- Closes the front of a cylinder stage that runs on air or oil, up to 22 bar, -29 to 82 °C. Holds the port and speed control.
- Tube: 28.6 mm bore, 33.3 mm outside, sealed by a 26 x 1.5 mm O-ring.
- Rod: 9.5 mm, with a cup seal 12.7 mm across and 2.4 mm long. Its guide bushing has a 22.2 x 4.35 mm flange, shut in by a flat plate in front.
- On a 28.575 mm square: four 10-32 screws enter 6.35 mm from the front, four 10-32 tie rods 10 mm from the rear.
- One 1/8 NPT port.
- Outflow passes a needle on a 2.4 mm hole, 12.7 mm in from a side face. Its O-ring runs in a 4.76 mm bore; its 1/4-40 sleeve stops 6.6 mm in, under a lock nut 9.525 mm across flats.
- Inflow lifts a sprung 3.175 mm ball off a like hole, behind a 10-32 plug with a 5 x 1 mm O-ring and a hexagon head 9.525 mm across flats.
- Room: 41 mm square. 300 a year.

Needle and ball close straight onto drilled edges, so the head is steel. A free-cutting grade suits its many small holes and threads. It is turned from 37 mm square bar, 19.05 mm long plus a 4.2 mm spigot, then drilled, tapped and zinc plated.

The spigot's groove is 26.2 mm in diameter, which squeezes the O-ring by 20%. One through thread at each corner takes a screw and a tie rod, with 2.7 mm between their ends. The cup lies in an open pocket behind the bushing's seat, so it comes out once the bushing is removed.

The valves enter from opposite sides and meet the port's floor. That floor is flat: the point of an 8.8 mm drill would break 0.2 mm into the rod's hole and bypass both valves. A 2.4 mm passage leads from the chamber to each. The needle's passage is flat-bottomed and stops 0.8 mm short of the seat hole. The ball's comes in behind the ball, so its seat stays whole. Spot faces, 11.9 mm wide, give the lock nut and plug a square seat.

The model, in FreeCAD:

```python
"""Front head: origin in the middle of the rear face, which takes the tube; z runs forward, and the port is on +x."""

import math
import FreeCAD as App
import Part
from FreeCAD import Vector


class Thread:
    def __init__(self, name, d, pitch, drill):
        self.name, self.d, self.pitch, self.drill = name, d, pitch, drill


INCH = 25.4
BORE = 1.125 * INCH
EDGE = 0.3  # broken edges
DRILL_ANGLE = 118
UNF_10 = Thread("10-32 UNF", 4.83, INCH / 32, 4.05)
UNS_14 = Thread("1/4-40 UNS", 6.35, INCH / 40, 5.75)
TAP_LEAD = 1.5  # pitches at the tip of a bottoming tap; the depths of tapped holes include them
PORT_D, PORT_TAPER, PORT_THREAD_L, PORT_PITCH = 10.24, 1 / 16, 8, INCH / 27
PORT_TAP_L = round(PORT_THREAD_L + TAP_LEAD * PORT_PITCH, 1)
NPT_18 = Thread("1/8-27 NPT", round(PORT_D - PORT_TAPER * PORT_TAP_L / 2, 2), PORT_PITCH, 8.8)
MOUTH = 0.15  # countersink beyond a thread's major diameter, a side


def pattern(u, v):
    """The corners of a centred rectangle."""
    return [(u / 2, v / 2), (-u / 2, v / 2), (-u / 2, -v / 2), (u / 2, -v / 2)]


TIE_PITCH = 1.125 * INCH
TIE_HOLES = pattern(TIE_PITCH, TIE_PITCH)
REAM_STOCK = 0.15
HEAD_W = 37
HEAD_CORNER = 0.4
HEAD_L = 0.75 * INCH
SPIGOT_D, SPIGOT_L = BORE - 0.08, 4.2
TUBE_GROOVE_D, TUBE_GROOVE_W, TUBE_GROOVE_Z = 26.2, 2, -2.1
PORT_Z = 0.25 * INCH
PORT_DRILL_L = 10.9
TIE_MOUTH = 0.4
ROD_CLEAR_D = 10.3
NOSE_SEAT_D = 0.875 * INCH
BUSH_SEAT_L = 4.5
BUSH_SEAT_Z = HEAD_L - BUSH_SEAT_L
ROD_CUP_D = 0.5 * INCH
ROD_CUP_ROOM = 2.8
VALVE_X = 7.94
VALVE_SPOT_D, VALVE_SPOT_L = 11.9, 0.5
SEAT_D, SEAT_L, SEAT_DRILL_L = 2.4, 12.7, 15  # drilled on into the port
VALVE_AIR_D, SEAT_WALL = 2.4, 0.8  # passages from chamber to valve, and the steel that they leave round a seat
NEEDLE_AIR_Y, NEEDLE_AIR_L = 6.7, SPIGOT_L + PORT_Z - SEAT_D / 2 - SEAT_WALL  # flat-bottomed, ahead of the needle's O-ring
CHECK_AIR_X, CHECK_AIR_Y, CHECK_AIR_L = 6, 9, 10.5  # into the spring's room, behind the ball
GLAND_TAP_L, GLAND_STEP_L = 5.6, 6.6
NEEDLE_BORE_D, NEEDLE_REAM_L, NEEDLE_LEAD = 4.76, 11.5, 0.35  # takes the needle's O-ring
PLUG_TAP_L = 7.3
PLUG_SINK_D = 7.1
PLUG_SINK_L = 0.78
LEAD_ANGLE = 30  # where a seal passes


def point(d):
    """The length of a twist drill's point."""
    return d / 2 / math.tan(math.radians(DRILL_ANGLE / 2))


def reamer_drill(d):
    """The stock drill that goes before a reamer."""
    return round(math.floor((d - REAM_STOCK) * 20 + 1e-6) / 20, 2)


def flare(length):
    """What a seal's lead-in of that length adds to a bore's diameter."""
    return 2 * length * math.tan(math.radians(LEAD_ANGLE))


NEEDLE_DRILL_L, CHECK_DRILL_L = (SEAT_L - point(d - SEAT_D) for d in (reamer_drill(NEEDLE_BORE_D), UNF_10.drill))
FORWARD, BACK = Vector(0, 0, 1), Vector(0, 0, -1)


# Each hole is a list of solids to cut, from its mouth "at" and along "way" into the part.
def bored(at, way, d, depth, mouth=0.0):
    tools = [Part.makeCylinder(d / 2, depth, at, way)]
    if mouth:
        tools.append(Part.makeCone(d / 2 + mouth, d / 2, mouth, at, way))
    return tools


def drilled(at, way, d, depth):
    return bored(at, way, d, depth) + [Part.makeCone(d / 2, 0, point(d), at + way * depth, way)]


def tapped(at, way, thread, length, drill_depth=None, mouth=MOUTH):
    tools = bored(at, way, thread.d, length, mouth)
    if drill_depth:
        tools += drilled(at, way, thread.drill, drill_depth)
    return tools


def reamed(at, way, d, depth, drill_depth, mouth=0.0):
    return bored(at, way, d, depth, mouth) + drilled(at, way, reamer_drill(d), drill_depth)


def groove(inner, outer, middle, width):
    low = Vector(0, 0, middle - width / 2)
    return Part.makeCylinder(outer / 2, width, low).cut(Part.makeCylinder(inner / 2, width, low))


def cut_all(shape, tools):
    for tool in tools:
        shape = shape.cut(tool)
    return shape


def head_body(length):
    """Square bar with the tube's spigot, its O-ring groove and the port."""
    bar = Part.makeBox(HEAD_W, HEAD_W, length, Vector(-HEAD_W / 2, -HEAD_W / 2, 0))
    bar = bar.makeFillet(HEAD_CORNER, [e for e in bar.Edges if abs(e.CenterOfMass.z - length / 2) < 1e-3])
    spigot = Part.makeCylinder(SPIGOT_D / 2, SPIGOT_L, Vector(0, 0, -SPIGOT_L))
    spigot = spigot.makeChamfer(EDGE, [e for e in spigot.Edges if abs(e.CenterOfMass.z + SPIGOT_L) < 1e-3])
    body = bar.fuse(spigot).removeSplitter()

    at, way = Vector(HEAD_W / 2, 0, PORT_Z), Vector(-1, 0, 0)
    tools = [groove(TUBE_GROOVE_D, SPIGOT_D + 1, TUBE_GROOVE_Z, TUBE_GROOVE_W)]
    tools += bored(at, way, NPT_18.drill, PORT_DRILL_L)
    tools.append(Part.makeCone(PORT_D / 2, (PORT_D - PORT_TAPER * PORT_TAP_L) / 2, PORT_TAP_L, at, way))
    tools.append(Part.makeCone(PORT_D / 2 + MOUTH, PORT_D / 2 - MOUTH, 2 * MOUTH, at, way))
    return cut_all(body, tools)


def rod_way(seat):
    """The bushing's seat, the rod cup's pocket and the rod's clearance."""
    front = Vector(0, 0, HEAD_L)
    tools = bored(front, BACK, seat, BUSH_SEAT_L, EDGE)
    tools += bored(front, BACK, ROD_CLEAR_D, HEAD_L + SPIGOT_L)
    tools += bored(Vector(0, 0, BUSH_SEAT_Z), BACK, ROD_CUP_D, ROD_CUP_ROOM, EDGE)
    return tools


def speed_control(needle_side):
    """Two cross holes into the port's floor: one is the needle's seat, the other the ball's."""
    at, way = Vector(VALVE_X, needle_side * HEAD_W / 2, PORT_Z), Vector(0, -needle_side, 0)
    tools = bored(at, way, VALVE_SPOT_D, VALVE_SPOT_L)
    tools += tapped(at + way * VALVE_SPOT_L, way, UNS_14, GLAND_TAP_L - VALVE_SPOT_L)
    tools += bored(at, way, UNS_14.drill, GLAND_STEP_L)
    tools += reamed(at, way, NEEDLE_BORE_D, NEEDLE_REAM_L, NEEDLE_DRILL_L)
    lead_d = NEEDLE_BORE_D + flare(NEEDLE_LEAD)
    tools.append(Part.makeCone(lead_d / 2, NEEDLE_BORE_D / 2, NEEDLE_LEAD, at + way * GLAND_STEP_L, way))
    tools += drilled(at, way, SEAT_D, SEAT_DRILL_L)

    at, way = Vector(VALVE_X, -needle_side * HEAD_W / 2, PORT_Z), Vector(0, needle_side, 0)
    tools += bored(at, way, VALVE_SPOT_D, VALVE_SPOT_L)
    tools += bored(at, way, PLUG_SINK_D, VALVE_SPOT_L + PLUG_SINK_L)
    tools += tapped(at, way, UNF_10, PLUG_TAP_L, CHECK_DRILL_L)
    tools += drilled(at, way, SEAT_D, SEAT_DRILL_L)

    tools += bored(Vector(VALVE_X, needle_side * NEEDLE_AIR_Y, -SPIGOT_L), FORWARD, VALVE_AIR_D, NEEDLE_AIR_L)
    tools += drilled(Vector(CHECK_AIR_X, -needle_side * CHECK_AIR_Y, -SPIGOT_L), FORWARD, VALVE_AIR_D, CHECK_AIR_L)
    return tools


head = head_body(HEAD_L)
head = cut_all(head, rod_way(NOSE_SEAT_D))
head = cut_all(head, speed_control(-1))
for x, y in TIE_HOLES:
    head = cut_all(head, tapped(Vector(x, y, 0), FORWARD, UNF_10, HEAD_L, mouth=TIE_MOUTH))

result = head.removeSplitter()
Part.show(result)
```
